Fitters must reach hoses and the steering cylinder through the loader's cab floor, and the driver stands on the same spot. Design the lid for that opening.

From the centre of the opening, x is across and y rearward. The floor is 20 mm plate with a hole of 440 mm across by 220 mm along, corner radius 30 mm. M8 threads are waiting at x = -235, 0 and 235, each at y = ±125. A rubber gasket, squeezed to 1.6 mm, lies between floor and lid.

The steering column's foot begins 160 mm ahead of the centre, and the seat's foot 225 mm behind it. The driver weighs in at 1,000 N. One person has to lift the lid out through the door. Wet boots, dust below, ten a year.

A driver on the middle of a 220 mm span sets the thickness. I count only a strip 220 mm wide as carrying. The moment is 1,000 × 220/4 = 55 N m, and at 5 mm thickness the stress is 60 MPa. That is comfortable for S235.

The lid is one flat laser-cut plate, 500 × 280 mm with 15 mm corner radii, and painted. It laps the opening by 30 mm on every side, which gives the gasket a continuous land and room for the bolts. Its front edge stays 20 mm clear of the steering column's foot.

Six 9 mm holes match the floor's threads, three along each long side, to press the gasket down over the whole length.

At about 5.5 kg one person can lift it. I leave out folds and ribs, since a plain plate is strong enough.

On smooth paint the driver can slip in wet boots, and a foot may land anywhere on the 500 × 280 mm top. So the top coat is strewn with grit of about 0.5 mm while it is wet. The underside stays smooth for the gasket. So does a 20 mm circle round each bolt hole, where the M8 head, 15 mm across its corners, needs a flat seat.

CAD program (build123d, mm):

```python
"""Floor hatch. Through its opening fitters reach the steering cylinder and the hoses' ends."""

import math
from build123d import *

SIDES = (1, -1)
CLEAR = {3: 3.4, 4: 4.5, 5: 5.5, 6: 6.6, 8: 9, 10: 11, 12: 13.5, 20: 22}  # clearance holes, ISO 273
HATCH = (440, 220)
HATCH_LAP = 30
HATCH_T = 5


def bent(points, radii, closed=False):
    """Lines through the points, each corner rounded by its radius."""
    points, corners = [Vector(*p) for p in points], []
    for k, (p, r) in enumerate(zip(points, radii)):
        if not r or not closed and k in (0, len(points) - 1):
            corners.append((p, None, p))
            continue
        a, b = (points[k - 1] - p).normalized(), (points[(k + 1) % len(points)] - p).normalized()
        half = math.acos(a.dot(b)) / 2
        corners.append((p + a * (r / math.tan(half)), p + (a + b).normalized() * (r / math.sin(half) - r), p + b * (r / math.tan(half))))
    edges = []
    for k, (first, middle, last) in enumerate(corners):
        if middle is not None:
            edges.append(Edge.make_three_point_arc(first, middle, last))
        ahead = corners[(k + 1) % len(corners)][0]
        if (closed or k < len(corners) - 1) and (ahead - last).length > 1e-6:
            edges.append(Edge.make_line(last, ahead))
    return Wire(edges)


def upward(wire):
    face = Face(wire)
    return face if face.normal_at().Z > 0 else -face


def rounded(corners):
    """A flat outline through corners (x, y) or (x, y, radius)."""
    return upward(bent([c[:2] for c in corners], [c[2] if len(c) > 2 else 0 for c in corners], closed=True))


def plate(outline, thickness, *holes):
    """A cut plate lying on z = 0; each row of holes is a diameter and its places."""
    with BuildPart() as part:
        with BuildSketch():
            add(outline)
            for d, spots in holes:
                with Locations(*spots):
                    Circle(d / 2, mode=Mode.SUBTRACT)
        extrude(amount=thickness)
    return part.part


def panel(xs, ys, corner=0):
    return rounded([(xs[0], ys[0], corner), (xs[1], ys[0], corner), (xs[1], ys[1], corner), (xs[0], ys[1], corner)])


def centred(width, height, corner=0):
    return panel((-width / 2, width / 2), (-height / 2, height / 2), corner)


HATCH_BOLTS = [(k * (HATCH[0] + HATCH_LAP) / 2, s * (HATCH[1] + HATCH_LAP) / 2) for k in (-1, 0, 1) for s in SIDES]


def hatch_outline():
    return centred(*[v + 2 * HATCH_LAP for v in HATCH], HATCH_LAP / 2)


# Paint: the top coat is strewn with 0.5 mm grit; the underside, and a 20 mm circle round each bolt hole, stay smooth
result = plate(hatch_outline(), HATCH_T, (CLEAR[8], HATCH_BOLTS))
```
